- End piece of a slider's table. It presses a steel dust band back onto the frame as the table passes, and closes the gap over the band.
- Datum: the table's end face and the underside of its flange.
- The end face is 74 wide and 13 high, with M3 threads at ±30.5, 6 up. The load rests on the top at 13; this part must not touch it.
- The band, 40 wide, leaves the table about 7 up and must lie flat at 1.5 below the datum by about 30 out.
- A band guide 44.4 wide stands 5 out of the table.
- At the end of travel a clamp on the frame comes within 33.5 of the table's end.
- The band slides under it at up to 1,500 mm/s, dry.
- 6,000 a year, two to a slider.

This part has to be cover, bearing and spring at once, so it is moulded in acetal, which slides dry on steel and bends without cracking.

It is 32 mm long, 1.5 short of the clamp, and 12.5 high, so the load can't rest on it. A tunnel 50.4 wide lets the band come down past its guide.

The middle of the roof is a tongue, 38 wide, cut free by two slits with rounded ends. It falls toward the nose and ends in a 2 mm lip. The lip is moulded 0.5 mm lower than the top of the laid band, so once fitted it always presses. Acetal creeps, so the force left after some months has to be tested.

Each M3 screw clamps a solid seat 2.5 mm thick, at the bottom of a drafted pocket that also cores out the cheek. The part leaves its mould along its length, with 1° of draft on its sides.

CAD program (CadQuery, mm):

```python
"""Band holder. X runs from the table's end face to the nose; z = 0 is the underside of the table's flange."""

import math
import cadquery as cq

DRAFT_OUT = 1
THREADS = {2.5: (0.45, 2.05, 2.9), 3: (0.5, 2.5, 3.4), 4: (0.7, 3.3, 4.5), 5: (0.8, 4.2, 5.5), 8: (1.25, 6.8, 9)}
BODY_H = 53.5
TABLE_W = 74
TABLE_TOP = 68
TABLE_UNDER = 55
TABLE_CHAMFER = 1.5
TABLE_HOLES = (60, 61)
TOP_RELIEF = 0.5  # the holder lies under the load face, so that the load bears on the table alone
BAND_T = 0.1
HOLDER_L, HOLDER_BOW, HOLDER_WALL, HOLDER_FALL, HOLDER_CORNER, HOLDER_BEVEL = 32, 2, 2, 0.7, 2.5, 1.5
HOLDER_H = TABLE_TOP - TABLE_UNDER - TOP_RELIEF
TONGUE_ROOT, TONGUE_STEP, TONGUE_FALL, TONGUE_W, SLIT_W = 3, 0.8, 2.6, 38, 1.3
HOLDER_ROOF, SLIT_END_R = 3, 0.5  # the tongue springs from the roof, between round-ended slits
TONGUE_PRELOAD = 0.5  # the lip is drawn as moulded; fitted, it rides on the band and presses it onto the frame
LIP_LEVEL = BODY_H + BAND_T - TONGUE_PRELOAD - TABLE_UNDER
TUNNEL_W = 50.4
HOLDER_SCREW_Z = 61
HOLDER_SEAT = 2.5
HOLDER_BORE_D = 6.2


def slope(degrees):
    return math.tan(math.radians(degrees))


def both_sides(half):
    """A closed outline from its +X half."""
    return half + [(-x, y) for x, y in reversed(half) if x]


def turned(profile):
    """A solid of revolution about Z from (radius, z) points."""
    return cq.Workplane("XZ").polyline(profile).close().revolve(360, (0, 0, 0), (0, 1, 0))


def lofted(root, nose):
    """A ruled solid from an outline at the table to one at the nose."""
    return (
        cq.Workplane("YZ")
        .polyline(root).close()
        .workplane(offset=HOLDER_L)
        .polyline(nose).close()
        .loft(ruled=True)
    )


def holder_plan(inset):
    """The holder from above, with its bowed nose, as a tall block."""
    tip = HOLDER_L - inset
    x, y = tip - HOLDER_BOW, TABLE_W / 2 - (tip - HOLDER_BOW) * slope(DRAFT_OUT)
    return (
        cq.Workplane("XY")
        .moveTo(x, y)
        .lineTo(0, TABLE_W / 2)
        .lineTo(0, -TABLE_W / 2)
        .lineTo(x, -y)
        .threePointArc((tip, 0), (x, y))
        .close()
        .extrude(20, both=True)
        .edges("|Z").edges(">X")
        .fillet(HOLDER_CORNER)
    )


def holder_tunnel():
    """The room under the holder through which the band climbs."""
    height, lip = HOLDER_H, LIP_LEVEL
    step = (TONGUE_W + SLIT_W) / 2
    outlines = []
    for f, depth in ((0, HOLDER_ROOF + 0.4), (1, TONGUE_STEP + TONGUE_FALL + HOLDER_WALL)):
        side, floor = TUNNEL_W / 2 - f * HOLDER_L * slope(DRAFT_OUT), lip - 2 + 1.7 * f
        roof, tongue = height - HOLDER_ROOF - f * HOLDER_FALL, height - depth
        outlines.append(both_sides([(side, floor), (side, roof), (step + 0.3 * f, roof), (step + 0.3 * f, tongue)]))
    return lofted(*outlines).intersect(holder_plan(HOLDER_WALL))


height, lip = HOLDER_H, LIP_LEVEL
taper = HOLDER_L * slope(DRAFT_OUT)
outlines = []
for f in (0, 1):
    side, top, under = TABLE_W / 2 - f * taper, height - f * HOLDER_FALL, f * taper
    outlines.append(both_sides([(side + 1, under), (side + 1, top - TABLE_CHAMFER - 1), (side - TABLE_CHAMFER, top)]))
part = lofted(*outlines).intersect(holder_plan(0))

# Bevel along the top of the nose
bow_r = ((TABLE_W / 2 - (HOLDER_L - HOLDER_BOW) * slope(DRAFT_OUT)) ** 2 + HOLDER_BOW**2) / (2 * HOLDER_BOW)
edge = height - HOLDER_FALL - HOLDER_BEVEL
bevel = turned([(bow_r + 1, edge - 1), (bow_r + 1, edge + 4), (bow_r - 4, edge + 4)])
part = part.cut(bevel.rotate((0, 0, 0), (0, 0, 1), 180).translate((HOLDER_L - bow_r, 0, 0)))

# The tongue's lip, which lays the band down
tongue_lip = (
    cq.Workplane("XY", origin=(0, 0, lip))
    .rect(3 * HOLDER_L, TONGUE_W + SLIT_W)
    .extrude(3)
    .intersect(holder_plan(0))
    .cut(holder_plan(HOLDER_WALL))
)
part = part.union(tongue_lip).cut(holder_tunnel())

# The tongue falls toward the nose between two slits
above_tongue = (
    cq.Workplane("XZ")
    .polyline([(TONGUE_ROOT, height - TONGUE_STEP), (HOLDER_L, height - TONGUE_STEP - TONGUE_FALL),
               (HOLDER_L, height + 1), (TONGUE_ROOT, height + 1)])
    .close()
    .extrude((TONGUE_W + SLIT_W) / 2, both=True)
)
slit = (
    cq.Workplane("XY")
    .polyline([(TONGUE_ROOT, TONGUE_W / 2), (HOLDER_L, TONGUE_W / 2 - 0.3),
               (HOLDER_L, TONGUE_W / 2 + SLIT_W + 0.4), (TONGUE_ROOT, TONGUE_W / 2 + SLIT_W)])
    .close()
    .extrude(20, both=True)
    .edges("|Z").edges("<X")
    .fillet(SLIT_END_R)
)
part = part.cut(above_tongue).cut(slit).cut(slit.mirror("XZ"))

# Screw pockets core out the cheeks; each screw clamps a solid seat against the table
pocket = turned([(0, 0), (THREADS[3][2] / 2, 0), (THREADS[3][2] / 2, HOLDER_SEAT), (HOLDER_BORE_D / 2, HOLDER_SEAT),
                 (HOLDER_BORE_D / 2 + (HOLDER_L - HOLDER_SEAT) * slope(DRAFT_OUT), HOLDER_L), (0, HOLDER_L)])
pocket = pocket.rotate((0, 0, 0), (0, 1, 0), 90)
for s in (-1, 1):
    part = part.cut(pocket.translate((0, s * TABLE_HOLES[1] / 2, HOLDER_SCREW_Z - TABLE_UNDER)))

result = part
```
